Ratings and safety warnings have to stay readable on top of a server power supply that slides in and out of a tight bay.
- Carrier: flat zinc-coated steel lid. Positions in mm, x from the handle end, y from one long side.
- Free area: rivet heads end at x 56, a notch begins at x 187, cut-outs along one side reach y 3.7, and the bend on the other side begins at y 65.
- The bay's ceiling is 1 mm above the lid.
- The lid gets warm; the label must not lift at its edges when the unit is slid in.
- Printed text as large as the area allows.
- Quantity: 200,000 a year.

The text wants area, so the label fills the flat part of the lid: x 60 to 184.5 and y 5.7 to 63, or 124.5 x 57.3 mm. That keeps it 2 mm or more from every cut-out and from the bend, where an edge would lift.

It is white polyester film with its own adhesive, which stands the warmth better than paper. At 0.1 mm it takes a tenth of the gap under the bay's ceiling. All corners are rounded to 1 mm, since a sharp corner peels first. One corner, at the handle end, is stepped by 6 x 5 mm. The outline is cut on a steel-rule die, which suits thin film and needs no costly tool.

CAD program (FreeCAD, mm):

```python
"""Label."""

import FreeCAD as App
import Part
from FreeCAD import Vector

LABEL_X, LABEL_Y, LABEL_STEP, LABEL_T = (60, 184.5), (5.7, 63), (6, 5), 0.1

outline = Part.makePolygon([
    Vector(LABEL_X[0], LABEL_Y[0], 0),
    Vector(LABEL_X[1], LABEL_Y[0], 0),
    Vector(LABEL_X[1], LABEL_Y[1], 0),
    Vector(LABEL_X[0] + LABEL_STEP[0], LABEL_Y[1], 0),
    Vector(LABEL_X[0] + LABEL_STEP[0], LABEL_Y[1] - LABEL_STEP[1], 0),
    Vector(LABEL_X[0], LABEL_Y[1] - LABEL_STEP[1], 0),
    Vector(LABEL_X[0], LABEL_Y[0], 0),
])
label = Part.Face(outline).extrude(Vector(0, 0, LABEL_T))
upright = [e for e in label.Edges if abs(e.tangentAt(e.FirstParameter).z) > 0.9]
label = label.makeFillet(1, upright)

result = label
Part.show(result)
```
